At the front of a machine cabinet, a level cross member is needed between two upright posts to carry the lower edge of the control panel and the cable cover behind it. The posts are 40 mm square and 358 mm apart; the sides that face each other have a slot 8.2 mm wide behind 4 mm lips, in which the head of an M8 screw can slide and be tightened, with a key through a 6.6 mm hole across the post at this member's height. The panel hangs on two blocks that are slid from the end into a slot of the same kind on top of this member, 125 mm either side of its middle, the cover on two slot nuts at its back, 100 mm either side; its front must be flush with the posts, people press buttons on the panel, and 20 machines are built a year.

Everything that this member carries grips in slots, so slotted profile saves drilling: 40 × 40 mm in 6063-T6, with a slot on each side. At 40 mm it is as deep as the posts and flush with them at front and back. Blocks and nuts can be shifted along it until the panel fits its opening.

It is sawn to 358 mm, square at both ends, because the end faces set the posts' distance and keep the corner at a right angle.

The core hole of 6.8 mm is already the drill size for M8, so each end is only tapped, 20 mm deep. An M8 × 20 screw with its head behind the post's 4 mm lip leaves 16 mm in the thread. The joint is hidden, and the member, with its blocks and nuts already in their slots, slides down between the posts to its height before it is tightened.

It has no cross holes. Anodising finishes it.

CAD program (FreeCAD, mm):

```python
"""Control rail, drawn upright: z runs along it from one end, and its four sides are alike."""

import FreeCAD as App
import Part
from FreeCAD import Vector

WIDTH = 1624
BAR, SLOT, LIP, SLOT_FLOOR, CORE = 40, 8.2, 4, 7.5, 6.8  # 40 x 40 profile, slot 8
HALF = BAR / 2
POST_X = WIDTH / 2 - HALF
IN_X = POST_X - HALF
MID_POST_X = 394
NARROW_BAY = IN_X - MID_POST_X - HALF
UP = Vector(0, 0, 1)
DOWN = Vector(0, 0, -1)
ORIGIN = [Vector(0, 0, 0)]


def hole(shape, points, way, d, depth):
    """Holes whose mouths lie at the points and look that way."""
    for p in points:
        shape = shape.cut(Part.makeCylinder(d / 2, depth, p, -way))
    return shape


def outline(points):
    corners = [Vector(x, y, 0) for x, y in points]
    return Part.Face(Part.makePolygon(corners + corners[:1]))


def quarter_turns(points):
    return [[(x * c - y * s, x * s + y * c) for x, y in points] for c, s in ((1, 0), (0, 1), (-1, 0), (0, -1))]


SLOT_SIDE = [(HALF, -HALF + 1), (HALF, -SLOT / 2), (HALF - LIP, -SLOT / 2), (HALF - LIP, -8), (18, -8), (18, -10.8), (12.5, -10.8), (SLOT_FLOOR, -5.8)]
PROFILE = [p for side in quarter_turns(SLOT_SIDE + [(x, -y) for x, y in SLOT_SIDE[::-1]]) for p in side]
PROFILE_VOIDS = quarter_turns([(12.5, 12.5), (18, 12.5), (18, 18), (12.5, 18)])
END_THREAD = 20
length = NARROW_BAY
tapped_ends = (0, 1)

piece = outline(PROFILE).extrude(UP * length)
for void in PROFILE_VOIDS:
    piece = piece.cut(outline(void).extrude(UP * length))
piece = hole(piece, ORIGIN, DOWN, CORE, length)
for end in tapped_ends:
    piece = hole(piece, [Vector(0, 0, end * length)], UP if end else DOWN, 8, END_THREAD)

result = piece
Part.show(result)
```
